At the right front corner of a plug-in bucket for a motor control centre, an upright must tie the top and bottom plates together and give the cabinet's door a face to seal on.

Measure x rightward from the outer face of the plates' right flanges, y back from their front edges, z up from the underside, in mm. The bucket is 282 high. The flanges, each 28.5 high, have M5 threads facing right at y 11, z 20.5 and 261.5.

A foam strip 12 wide, 278.5 long and 3 thick has its back at y −12.5, between x −14.5 and −2.5. The door squeezes it by a third.

Two door catches, centred at z 56.5 and 205.5, each need a space 37 high, from y −12.5 back to y 0 and inward to x −1.6.

The cabinet's guide lip runs past at x 4, and nothing may touch it. Indoors; 2,000 a year.

The seal needs a face across the front and the plates need a leg along the side, which makes the post an angle. It is 2 mm DC01, turret punched, bent once and painted, and runs the full 282 mm.

The front leg is 16.5 mm wide. At each catch a notch takes the corner away, and 12.9 mm of the leg remains, so the 12 mm foam strip is backed over its whole length. The side leg is 34.5 mm deep. It keeps 22 mm behind each notch, and its ends lie flat on the plates' flanges.

The guide lip decides the screws. It stands 4 mm off the flanges, and the post's own sheet takes 2 mm of that. A hexagon head 4 mm high would strike it. The two holes are countersunk at 90 degrees to 9 mm across, so an M5 countersunk head stands only 0.7 mm proud and passes the lip with 1.3 mm to spare.

The part in CadQuery (millimetres):

```python
"""Post. Origin: the outer corner at its foot."""

import cadquery as cq

HEIGHT = 282
FRAME_T = 2
BEND_R = 1.6
BEND_ZONE = FRAME_T + BEND_R
POST_SCREW = (11, 20.5)
POST_FRONT_Y, POST_DEEP, POST_FACE = -12.5, 34.5, 16.5
POST_NOTCH, POST_NOTCHES_Z = (12.5, 37), (56.5, 205.5)
POST_SINK, POST_HOLE = 9, 6.4  # its screws are countersunk, to pass the cabinet's guide lip

post = (
    cq.Workplane("XY")
    .moveTo(-POST_FACE, 0)
    .lineTo(-BEND_ZONE, 0)
    .tangentArcPoint((0, BEND_ZONE), relative=False)
    .lineTo(0, POST_DEEP)
    .lineTo(-FRAME_T, POST_DEEP)
    .lineTo(-FRAME_T, BEND_ZONE)
    .tangentArcPoint((-BEND_ZONE, FRAME_T), relative=False)
    .lineTo(-POST_FACE, FRAME_T)
    .close()
    .extrude(HEIGHT)
)

# notches for the door's catches
notches = (
    cq.Workplane("YZ")
    .pushPoints([(POST_NOTCH[0] / 2, z) for z in POST_NOTCHES_Z])
    .rect(*POST_NOTCH)
    .extrude(-BEND_ZONE)
)
post = post.cut(notches)

post = (
    post.copyWorkplane(cq.Workplane("YZ"))
    .pushPoints([(POST_SCREW[0] - POST_FRONT_Y, z) for z in (POST_SCREW[1], HEIGHT - POST_SCREW[1])])
    .cskHole(POST_HOLE, POST_SINK, 90)
)

result = post
```
